- Connects a saw's lift slide to its screw, through a window in the column.
- Datum: the column's front face and the window's centre line. The window is 98 mm wide.
- Own screw: steel, Tr20 x 4, vertical, 18 mm right of the centre line and 22 behind the face. A second saw's screw, 20 mm in diameter, runs 18 mm to the left at the same depth and must pass freely.
- The slide's back lies 0.05 mm in front of the face. It has a 25 mm bore on the centre line, 19 deep, and 6.6 mm screw holes 35 to either side.
- A fixed bar across the window, with its front 47 mm behind the face, must be passed. A lower one, 34 behind, is the end stop and must be struck.
- Load: 600 N down; slow hand motion, weekly oil.
- 240 a year.

The nut must slide on steel under load with little oil, so it is CuSn12 bronze. Its off-centre thread and flat seat suit a block milled from bar, with the thread then cut on the lathe.

The block is 88 mm wide, which leaves 5 mm each side in the window, and 46 mm high. Its depth follows from the two bars: at 42 mm it passes the one at 47 and lands 8 mm deep on the one at 34.

A 24.95 mm spigot, 18 long, fits the slide's bore and carries the 600 N in shear, at little more than 1 MPa. Two M6 threads, 35 mm either side, hold the nut against the slide, and it can settle on its screw before they are tightened. Their grip also keeps it from turning on the round spigot: its screw is 18 mm off centre, so the load makes 10.8 N·m, or 154 N at each M6. Tightened to 6 N·m, an M6 pulls about 5 kN and grips 500 N at a friction of 0.1.

The other screw passes through a plain 22 mm hole, which leaves 1 mm all round. Both thread mouths are chamfered 2.5 mm to remove the thin first turn.

CAD program (CadQuery, mm):

```python
"""Saw lift nut.

y = 0 is the column's front face, and the slide lies toward +y. The nut is drawn upside down:
seen from the front, its thread is right of the centre line when -z points up.
"""

import math
import cadquery as cq

PLAY = 0.05  # running clearance of machined faces
PITCH = {4: 0.7, 5: 0.8, 6: 1, 8: 1.25, 10: 1.5, 12: 1.75, 16: 2}  # ISO 261 coarse threads
DRILL_POINT = 140
LIFT_SCREW_IN = 22  # behind the way's face
SAW_SCREW_X = 18
FEED_D = 20
FEED_PITCH = 4
TRAPEZOID_ANGLE = 30
TRAPEZOID_CLEAR = 0.25
BACKLASH = 0.2
FEED_CHAMFER = 2.5  # past the root at each end of a screw's or nut's thread, so that no feather edge stands
LIFT_NUT_W, LIFT_NUT_H, LIFT_NUT_D, LIFT_SPIGOT, LIFT_SPIGOT_L = 88, 46, 42, 25, 18
LIFT_NUT_SCREWS = (-35, 35)


def tapped(d, depth):
    """A blind tapped hole, down along -y from the origin."""
    drill = d - PITCH[d]
    full = depth + 2 * PITCH[d]
    point = drill / 2 / math.tan(math.radians(DRILL_POINT / 2))
    return (
        cq.Workplane("XY")
        .polyline([(0, 0), (d / 2, 0), (d / 2, -depth), (drill / 2, -depth), (drill / 2, -full), (0, -full - point)])
        .close()
        .revolve(360, (0, 0, 0), (0, 1, 0))
    )


FEED_CORE, FEED_DEPTH = FEED_D - FEED_PITCH, FEED_PITCH / 2 + TRAPEZOID_CLEAR


def feed_groove_width(depth):
    """The width of the thread's groove, so far under its crests. The nut has the backlash."""
    return FEED_PITCH / 2 + (FEED_PITCH / 2 - 2 * depth) * math.tan(math.radians(TRAPEZOID_ANGLE / 2)) + BACKLASH


def feed_groove(x, y, top, length):
    """The right-hand groove of the nut, turn by turn downward from a point of its axis."""
    side = [(FEED_CORE / 2 + depth, feed_groove_width(depth) / 2) for depth in (-0.5, FEED_DEPTH)]
    turn = (
        cq.Workplane("XZ")
        .polyline(side + [(r, -z) for r, z in reversed(side)])
        .close()
        .sweep(cq.Wire.makeHelix(FEED_PITCH, FEED_PITCH, FEED_D / 2), isFrenet=True)
    )
    starts = [(x, y, top - FEED_PITCH * k) for k in range(1, math.ceil(length / FEED_PITCH) + 2)]
    return cq.Workplane("XY").pushPoints(starts).eachpoint(turn)


# A bronze block, wide along x and long along the screw, from its back to its seat along y
nut = (
    cq.Workplane("XZ", origin=(0, PLAY, 0))
    .rect(LIFT_NUT_W, LIFT_NUT_H)
    .extrude(LIFT_NUT_D + PLAY)
    .edges("|Y")
    .fillet(3)
)

# a spigot on the seat carries the load into the slide
spigot = cq.Workplane("XZ", origin=(0, PLAY, 0)).circle((LIFT_SPIGOT - PLAY) / 2).extrude(PLAY - LIFT_SPIGOT_L)
nut = nut.union(spigot).faces(">Y").edges().chamfer(1)

# core of the thread
core = cq.Workplane("XY").center(SAW_SCREW_X, -LIFT_SCREW_IN).circle(FEED_CORE / 2).extrude(LIFT_NUT_H / 2, both=True)
nut = nut.cut(core).faces("|Z").edges("%CIRCLE").chamfer(FEED_CHAMFER)

# screws
for x in LIFT_NUT_SCREWS:
    nut = nut.cut(tapped(6, 15).translate((x, PLAY, 0)))

# passage of the other screw
passage = cq.Workplane("XY").center(-SAW_SCREW_X, -LIFT_SCREW_IN).circle((FEED_D + 2) / 2).extrude(LIFT_NUT_H / 2, both=True)
nut = nut.cut(passage)

# From the middle to where the groove begins, a whole number of turns away
run_up = FEED_PITCH * (math.ceil(LIFT_NUT_H / 2 / FEED_PITCH) + 1)
nut = nut.cut(feed_groove(SAW_SCREW_X, -LIFT_SCREW_IN, run_up, run_up + LIFT_NUT_H / 2), clean=False)

result = nut
```
